An M10 × 30 screw clamps the ankle mount of a prosthetic foot to a carbon laminate pad, and this part is its nut. The screw pulls 25 kN and must keep its tension for two million steps, so as much of it as possible should stretch freely.

Datum: the pad's underside, at the screw's axis, which is square to it. The pad is 11.5 mm thick, with a through hole 14 mm wide and 17 mm long, the long way down the slope. The screw's tip ends 13.5 mm below the underside. Nobody can hold a spanner on the nut, and the laminate must not be crushed.

A glued cover encloses it: inside it is a ball of 17.4 mm radius, centred 4.7 mm down-slope and 0.5 mm above the underside. Three ribs in it locate it on the nut: their tips stand 11.4 mm to either side of the screw's axis and 19.4 mm down-slope of it. Damp may reach it. Quantity: 3,000 a year.

A plain nut would bridge little more than the hole, so the part has a flange: 22 × 30 mm and 5 mm thick, set 4 mm down-slope to fit the cover. Outside the hole it bears on about 360 mm², so 25 kN presses roughly 70 MPa on the laminate on average. But the middle of that area lies 6 mm down-slope of the screw, so the pressure climbs to some 180 MPa at the flange's upper edge. Carbon laminate stands about 200 MPa across its plies: it is not crushed, but there is little to spare, so the first pads must be checked for dents there after tightening.

An oblong boss, 13.9 × 16.9 mm and 6 mm tall, sits in the pad's hole and stops the nut from turning. It is bored 10.5 mm, clear of the screw. The thread lies only in the flange and in a hub below it, 17 mm across and 6 mm long, with a 1 mm chamfer that keeps its edge clear of the cover. That gives 11 mm of thread and leaves the screw free through the whole pad.

Stainless steel 316 stands the damp. Boss, outline and thread are milled from flat bar in one set-up; the part is then turned over, faced and cut down round the hub. Tumbling takes off the burrs.

The part in build123d (millimetres):

```python
"""Load plate.

The origin is on the screw's axis at the flange's lower face, 5 mm below the pad's underside; z points up into the pad, y down its slope.
"""

import functools
from build123d import *

LEAD_IN = 0.5
EDGE_BREAK = 0.3
BOLT_DIA = 10
BOLT_CLEAR = 10.5
PLATE_THICK, PLATE_WIDTH, PLATE_SPAN = 5, 22, 8
HUB_DIA, HUB_LENGTH = 17, 6  # the thread lies in flange and hub only, so the bolt stretches freely through mount and pad
EYE_WIDTH, EYE_SPAN = 14, 3  # the oblong hole in the pad
PILOT_PLAY, PILOT_LENGTH = 0.1, 6  # of the load plate's boss in it


@functools.cache
def make_load_plate():
    # The bolt's nut. Its flange spreads the clamping force and locates the cover; its oblong boss keys it in the pad
    with BuildPart() as plate:
        with BuildSketch():
            with Locations((0, PLATE_SPAN / 2)):
                SlotCenterToCenter(PLATE_SPAN, PLATE_WIDTH, rotation=90)
        extrude(amount=PLATE_THICK)
        chamfer(plate.edges().group_by(Axis.Z)[0], LEAD_IN)
        with BuildSketch(Plane.XY.offset(PLATE_THICK)):
            SlotCenterToCenter(EYE_SPAN, EYE_WIDTH - PILOT_PLAY, rotation=90)
        extrude(amount=PILOT_LENGTH)
        chamfer(plate.edges().group_by(Axis.Z)[-1], LEAD_IN)
        Cylinder(HUB_DIA / 2, HUB_LENGTH, align=(Align.CENTER, Align.CENTER, Align.MAX))
        chamfer(plate.edges().group_by(Axis.Z)[0], 2 * LEAD_IN)
        Hole(BOLT_DIA / 2)  # M10
        with Locations((0, 0, PLATE_THICK + PILOT_LENGTH)):
            CounterSinkHole(BOLT_CLEAR / 2, BOLT_CLEAR / 2 + EDGE_BREAK, PILOT_LENGTH, 90)
    return plate.part


result = make_load_plate()
```
